In a waist-worn cane controller, a brake cord pulls on an M3 draw screw, and this part holds that screw between two decks. The decks are 6 mm thick and 24 mm apart, each with a slot 6.3 mm wide and 4.3 mm long in the direction of pull, one straight above the other. The screw lies along the pull, in line with the slots' middle and 6.75 mm from mid-height; its 5.5 mm head bears on the back, and a 4.6 mm spring presses on the front. At worst the cord pulls with 640 N. The same part must serve a second anchor that is turned upside down. Six are needed a year.

The post is a short beam between the decks, loaded off its middle. I laser-cut it from 4 mm aluminium, which suits the slots' 4.3 mm, and drill the one hole in a jig.

The body is 12 mm wide and 24 mm high, so its shoulders sit between the decks. A 6 mm tenon reaches 5 mm into each deck and stays 1 mm short of the far face. With the supports taken halfway along the tenons, 640 N bends the post with 3.6 N m. At the 3.4 mm screw hole, 8.6 mm of width is left, and the stress is about 160 MPa against a yield near 275. In acetal the same section would fail. The nearer tenon presses on its deck with 470 N over 6 × 5 mm, about 16 MPa.

The outline is symmetrical, so turning the post over puts the hole at the other anchor's height.

The model, in CadQuery:

```python
"""Anchor post. Its tenons stand in both decks.

Drawn lying flat: y is the height, from midway between the decks, and z points along the cord's pull.
"""

import cadquery as cq

THIN = 4
CLEARANCE = {2: 2.4, 2.5: 2.9, 3: 3.4, 4: 4.5, 6.35: 6.6}
DECK_GAP = 24
CORD_PITCH = 3
CORD_TURNS = 4.5
CORD_END = CORD_PITCH * CORD_TURNS / 2  # the draw screw lies so far from mid-height
ANCHOR_POST_W = 12
TENON_W = 6
TENON_L = 5

DRAW_HOLE = (0, CORD_END, THIN)

tenons = (
    cq.Workplane("XY")
    .rect(TENON_W, DECK_GAP + 2 * TENON_L)
    .extrude(THIN)
    .edges("|Z")
    .fillet(1)
)

post = (
    cq.Workplane("XY")
    .rect(ANCHOR_POST_W, DECK_GAP)
    .extrude(THIN)
    .union(tenons)
    .faces(">Z")
    .workplane(origin=DRAW_HOLE)
    .hole(CLEARANCE[3])
)

result = post
```
